This plate is one side of an underwater crawler's frame; it must add no weight in sea water and let water through. In millimetres aft of midway between the outer thruster brackets and above the treads, it takes M8 screws for 20 mm decks at height 588 (−430, 0, 430), 340 (−500, −160, 160, 485) and 128 (−505, −193, 193, 414), for track ribs at ±245, heights 70 and 140, and for thruster brackets at (±320, 443), spaced 50 lengthwise by 34, and (0, 234), spaced 34 by 50. Each thruster pushes 260 N, 123 from the inner face.

At height 105 it holds a 64 mm drive boss at −428, with four M6 screws on an 88 circle at 45°, and a 20 mm idler axle at 524, which moves 14 inward and 6 outward and is drawn back with 740 N by an M6 screw from the plate's end; a 24 mm cable way lies at (−170, 95). We need two a year.

Polypropylene floats and doesn't corrode, and a plate this size can be milled from one sheet without tooling. I make it 1,082 × 564 mm and open it with seven windows, leaving a post or band wherever something is screwed on.

The posts at ±320 are 76 mm wide. A thruster bends its post, taken at mid-thickness, with 260 N × 0.141 m = 37 N m. Across two screw holes, 58 mm of width is left, which at 35 mm thick gives 3.1 MPa. A 20 mm plate would see 9 MPa, more than I want this plastic to carry for hours.

The lower band is 135 mm high, for the drive, ribs and idler. The idler's slot is 20.2 mm wide and 40.2 long, which covers the axle's travel. Its jack screw runs in a 6.6 mm hole bored from the end at mid-thickness, with 14 mm of plastic on each side. Most window corners have a 20 mm radius for a stout cutter, and the free edges of outline and windows are rounded by 3 mm for hands and cables. The cable way is cut before that rounding, so that its rims get the 3 mm too: left sharp, they could chafe its cable.

The model, in CadQuery:

```python
"""Side plate. x along the robot, y up, z through the plate."""

import math
import cadquery as cq

SIDE_T = 35
SIDE_FRONT, SIDE_REAR, SIDE_LOW, SIDE_TOP = -532, 550, 46, 610
SIDE_TOP_R, SIDE_FOOT_R = 80, 40
EDGE_R = 3  # rounding of the plates' free edges
DECK_T = 20
BOTTOM_Z, MIDDLE_Z, TOP_Z = 118, 330, 578  # undersides of the decks
THRUSTER_Y = 320
POST_HALF, MID_POST_HALF = 38, 32
WINDOW_FRONT, WINDOW_REAR, WINDOW_R = -493, 511, 20
UPPER_WINDOW_Z, LOWER_WINDOW_Z = (MIDDLE_Z + DECK_T, 573), (181, 305)
TOP_SCREWS_Y = (-430, 0, 430)
MIDDLE_SCREWS_Y = (-500, -160, 160, 485)
BOTTOM_SCREWS_Y = (-505, -193, 193, 414)
CLEAR = {2.5: 2.9, 3: 3.4, 4: 4.5, 5: 5.5, 6: 6.6, 8: 9, 10: 11}
CLAMP_Z = 443
SURGE_Z = 234  # axis of the horizontal pair
BRACKET_SCREWS = [(across, along) for across in (-25, 25) for along in (-17, 17)]
BELT_PITCH = 14
SPAN_TEETH = 68
TREAD_R, BED_PROUD = 101, 4  # the lower beds stand proud of the wheels, so that the load cells carry the whole robot
AXLE_Z = TREAD_R + BED_PROUD
WHEELBASE = BELT_PITCH * SPAN_TEETH
DRIVE_Y = -428
IDLER_Y = DRIVE_Y + WHEELBASE
SLACK, TAKE_UP = 14, 6  # travel of the idler's axle, to fit the belt and to tighten it
IDLER_SLOT_Y = IDLER_Y + (TAKE_UP - SLACK) / 2
WHEEL_BEARING = (20, 42, 12)  # 6004
SHAFT_D = WHEEL_BEARING[0]
RIB_Y = 245
RIB_SCREW_Z = 35
CELL_PORT, CELL_PORT_D = (-170, 95), 24  # way for the junction's cable and its plug
HEAD_BOSS_D = 64
HEAD_PCD = 88


def ring_of(pcd, count, first=0):
    return [(pcd / 2 * math.cos(a), pcd / 2 * math.sin(a)) for a in (math.radians(first + 360 * k / count) for k in range(count))]


def corners(x, y):
    return [(i * x, j * y) for i in (-1, 1) for j in (-1, 1)]


def block(xs, ys):
    """A block as thick as the plate."""
    return cq.Workplane("XY", origin=(sum(xs) / 2, sum(ys) / 2, 0)).box(xs[1] - xs[0], ys[1] - ys[0], SIDE_T)


def window(xs, ys, r):
    return block(xs, ys).edges("|Z").fillet(r)


SIDES = (-1, 1)


def side_holes():
    """Screw holes of a side plate: place along the robot, height, diameter."""
    m8 = [(y, z + DECK_T / 2) for z, ys in ((TOP_Z, TOP_SCREWS_Y), (MIDDLE_Z, MIDDLE_SCREWS_Y), (BOTTOM_Z, BOTTOM_SCREWS_Y)) for y in ys]
    m8 += [(s * THRUSTER_Y + across, CLAMP_Z + along) for s in SIDES for across, along in BRACKET_SCREWS]
    m8 += [(along, SURGE_Z + across) for across, along in BRACKET_SCREWS]
    m8 += [(y, AXLE_Z + z) for y, z in corners(RIB_Y, RIB_SCREW_Z)]
    return [(*p, CLEAR[8]) for p in m8] + [(DRIVE_Y + y, AXLE_Z + z, CLEAR[6]) for y, z in ring_of(HEAD_PCD, 4, 45)]


post_in, post_out = THRUSTER_Y - POST_HALF, THRUSTER_Y + POST_HALF
plate = (
    block((SIDE_FRONT, SIDE_REAR), (SIDE_LOW, SIDE_TOP))
    .edges("|Z and <Y").fillet(SIDE_FOOT_R)
    .edges("|Z and >Y").fillet(SIDE_TOP_R)
)
nose = (
    block((WINDOW_FRONT, -post_out), UPPER_WINDOW_Z)
    .edges("|Z and >X").fillet(WINDOW_R)
    .edges("|Z and <X and <Y").fillet(WINDOW_R)
    .edges("|Z and <X and >Y").fillet(SIDE_TOP_R - SIDE_T)
)
plate = plate.cut(nose)
for span in ((-post_in, post_in), (post_out, WINDOW_REAR)):
    plate = plate.cut(window(span, UPPER_WINDOW_Z, WINDOW_R))
for span in ((WINDOW_FRONT, -post_out), (-post_in, -MID_POST_HALF), (MID_POST_HALF, post_in), (post_out, WINDOW_REAR)):
    plate = plate.cut(window(span, LOWER_WINDOW_Z, WINDOW_R))
# cut before the rounding, so that its rims don't chafe the cable
plate = plate.cut(cq.Workplane("XY").moveTo(*CELL_PORT).circle(CELL_PORT_D / 2).extrude(SIDE_T, both=True))
plate = plate.faces("|Z").edges().fillet(EDGE_R)

holes = (
    cq.Workplane("XY")
    .moveTo(DRIVE_Y, AXLE_Z).circle(HEAD_BOSS_D / 2 + 0.1)
    .moveTo(IDLER_SLOT_Y, AXLE_Z).slot2D(SLACK + TAKE_UP + SHAFT_D + 0.2, SHAFT_D + 0.2)
)
for y, z, d in side_holes():
    holes = holes.moveTo(y, z).circle(d / 2)
plate = plate.cut(holes.extrude(SIDE_T, both=True))

tensioner = cq.Workplane("YZ", origin=(SIDE_REAR, AXLE_Z, 0)).circle(CLEAR[6] / 2).extrude(IDLER_Y - SIDE_REAR)
result = plate.cut(tensioner)
```
